Please design the fixed ring of a small reducer's output bearing. Heights are from the mounting face.

- Housing: 40 H7 bore. Either eight M2 bolts pass down through the ring, heads (3.8 × 2 mm) sunk, or eight M2 screws enter its top. Both use a 36 mm circle.
- Rollers: 36 crossed, 1.5 × 1.4 mm, on a 29.3 mm circle at 3.7 mm. Size classes take up 0.01 mm of play. The inner ring is 29 mm outside.
- Below: a gear flange up to 1.2 mm, with a 32.98 mm spigot to 1.5 mm carrying a 32 × 0.5 mm O-ring. Four M1.6 screws reach up to 3.6 mm on the 36 mm circle, 11.25° past a bolt and then every 90°.
- Above the rollers: a 29 × 31 × 1.6 mm lip seal.
- The turning link starts at 9 mm.

At rest it carries 1,290 N downward and 4 N m of tilt. We need 1,500 a year.

Rollers run directly in this ring, because there is no room for a separate race inside the bolts. That calls for bearing steel 100Cr6: turned from tube, notched and tapped, then hardened at the raceway, ground and blackened.

It stands from 1.2 to 8.5 mm. The 90° groove has a 0.5 mm wide relief at its apex for the grinding wheel. Bolt holes of 2.2 mm leave 1.15 mm of steel to that relief, over twice the 0.5 mm hard skin.

Eight notches, 4.3 mm wide and 2.7 deep, sink the bolt heads. Their inner ends leave only 0.35 mm beside the 31 mm seal seat, which is the ring's thinnest place. M2 threads sit midway between notches, where the top face is whole.

Underneath, a 33 mm recess centres the spigot and stops at 1.9 mm. This squeezes the 0.5 mm O-ring to 0.4. A 0.1 mm chamfer at its mouth clears the corner radius at the spigot's foot.

The model, in build123d:

```python
"""Outer ring."""

from math import radians, sqrt, tan
from build123d import *

FLANGE_T = 1.2
RING_TOP = 8.5
EDGE = 0.15
FINE_EDGE = 0.1
M1_6, M1_6_PITCH = 1.6, 0.35
M2, M2_PITCH = 2.0, 0.4
DRILL_POINT = 140
RING_D = 40.0
BOLT_CIRCLE = 36.0
BOLTS = 8
BOLT_HOLE_D = 2.2
NOTCH_W = 4.3
NOTCH_DEPTH = 2.7
NOTCH_FILLET = 0.3
TAP_ANGLE = 180 / BOLTS
RING_THREAD_L = 3.2
RING_DRILL_L = 4.4
RING_BORE = 29.6
SEAL_SEAT_D = 31.0
SEAL_Z = 6.3
REBATE_DEPTH = 0.7
RACE_D = 29.3
RACE_Z = 3.7
ROLLER_D = 1.5
RACE_PLAY = 0.01
VEE = (ROLLER_D + RACE_PLAY) / sqrt(2)
RELIEF_W = 0.5
RELIEF = VEE + 0.03
SPIGOT_SEAT_D = 33.0
FLANGE_SCREWS = 4
FLANGE_SCREW_ANGLE = TAP_ANGLE / 2
FLANGE_THREAD_L = 3.0
FLANGE_DRILL_L = 3.6


def blind_hole(d, depth):
    """A hole down from the origin that ends in the drill's point."""
    with BuildPart(mode=Mode.PRIVATE) as hole:
        with BuildSketch(Plane.XZ):
            Polygon((0, 0), (0, -depth - d / 2 / tan(radians(DRILL_POINT / 2))), (d / 2, -depth), (d / 2, 0), align=None)
        revolve(axis=Axis.Z)
    return hole.part


def tapped_hole(d, pitch, thread, drilled):
    """A blind thread down from the origin, with its mouth chamfered and the tap drill running on below it."""
    with BuildPart(mode=Mode.PRIVATE) as hole:
        add(blind_hole(d - pitch, drilled))
        Cylinder(d / 2, thread, align=(Align.CENTER, Align.CENTER, Align.MAX))
        Cone(d / 2, d / 2 + EDGE, EDGE, align=(Align.CENTER, Align.CENTER, Align.MAX))
    return hole.part


def vee(side, land_r):
    """Raceway from its lower to its upper edge, with the wheel's relief at the apex; side is 1 outside the rollers, -1 inside."""
    r, half = RACE_D / 2, RELIEF_W / 2
    mouth = VEE - side * (land_r - r)
    lower = [(land_r, -mouth), (r + side * (VEE - half), -half), (r + side * RELIEF, -half)]
    return [(x, RACE_Z + z) for x, z in lower] + [(x, RACE_Z - z) for x, z in reversed(lower)]


rebate_z = FLANGE_T + REBATE_DEPTH
with BuildPart() as ring:
    with BuildSketch(Plane.XZ) as section:
        Polygon(
            (SPIGOT_SEAT_D / 2, FLANGE_T), (RING_D / 2, FLANGE_T), (RING_D / 2, RING_TOP), (SEAL_SEAT_D / 2, RING_TOP),
            (SEAL_SEAT_D / 2, SEAL_Z), (RING_BORE / 2, SEAL_Z), *reversed(vee(1, RING_BORE / 2)),
            (RING_BORE / 2, rebate_z), (SPIGOT_SEAT_D / 2, rebate_z), align=None,
        )
        levels = section.vertices().group_by(Axis.Y)
        chamfer(levels[-1] + [levels[0].sort_by(Axis.X)[-1]], EDGE)
        # Clears the radius that the wheel leaves at the foot of the gear flange's spigot
        chamfer(section.vertices().sort_by_distance((SPIGOT_SEAT_D / 2, FLANGE_T))[0], FINE_EDGE)
    revolve(axis=Axis.Z)
    with BuildPart(mode=Mode.PRIVATE) as notch:
        with BuildSketch(Plane.XY.offset(RING_TOP)):
            SlotCenterToCenter(RING_D - BOLT_CIRCLE, NOTCH_W)
        extrude(amount=-NOTCH_DEPTH)
        fillet(notch.edges().group_by(Axis.Z)[0], NOTCH_FILLET)
    with PolarLocations(RING_D / 2, BOLTS):
        add(notch.part, mode=Mode.SUBTRACT)
    with Locations((0, 0, RING_TOP - NOTCH_DEPTH)), PolarLocations(BOLT_CIRCLE / 2, BOLTS):
        CounterSinkHole(BOLT_HOLE_D / 2, BOLT_HOLE_D / 2 + EDGE, RING_TOP, 90)
    with Locations((0, 0, RING_TOP)), PolarLocations(BOLT_CIRCLE / 2, BOLTS, TAP_ANGLE):
        add(tapped_hole(M2, M2_PITCH, RING_THREAD_L, RING_DRILL_L), mode=Mode.SUBTRACT)
    # Threads for the flange screws
    with Locations((0, 0, FLANGE_T)), PolarLocations(BOLT_CIRCLE / 2, FLANGE_SCREWS, FLANGE_SCREW_ANGLE):
        add(tapped_hole(M1_6, M1_6_PITCH, FLANGE_THREAD_L, FLANGE_DRILL_L), rotation=(180, 0, 0), mode=Mode.SUBTRACT)

result = ring.part
```
